Marking for a plug-in network module goes on one flat side, where it is read with the module out of its cage. The side is 8.5 mm high with a seam between two plated zinc halves 3.7 mm above the lower edge; along it, measured from the front of the body, a latch recess ends at 21.5 mm and the side itself ends at 45 mm. The module is 18.35 mm wide and may grow by no more than 0.1 mm, and a spring flap of the cage wipes across this side each time it is plugged in. The case reaches 70 °C. 100,000 a year.

Thickness comes first, because the side has only 0.1 mm to give. White self-adhesive polyester, 0.05 mm thick in all, uses half of that. Polyester also stands the 70 °C case and resists the flap's wiping better than paper would.

The label is 22.5 x 5.6 mm. Centred 33.3 mm from the front of the body, it runs from 22.05 to 44.55 mm and stays clear of the latch recess and the rear end. Centred in height on the seam, it bridges both halves and leaves 0.9 mm below it and 2 mm above.

Corners of 1 mm radius give the flap no sharp point to lift. The label is die-cut from sheet. Its wear over repeated insertions is still to be tested.

CAD program (CadQuery, mm):

```python
"""Side label."""

import cadquery as cq

LABEL_T = 0.05
LABEL_CORNER = 1.0
SIDE_LABEL = (22.5, 5.6)
size = SIDE_LABEL
thickness = LABEL_T
r = LABEL_CORNER

result = (
    cq.Workplane("XY")
    .box(*size, thickness, centered=(True, True, False))
    .edges("|Z")
    .fillet(r)
)
```
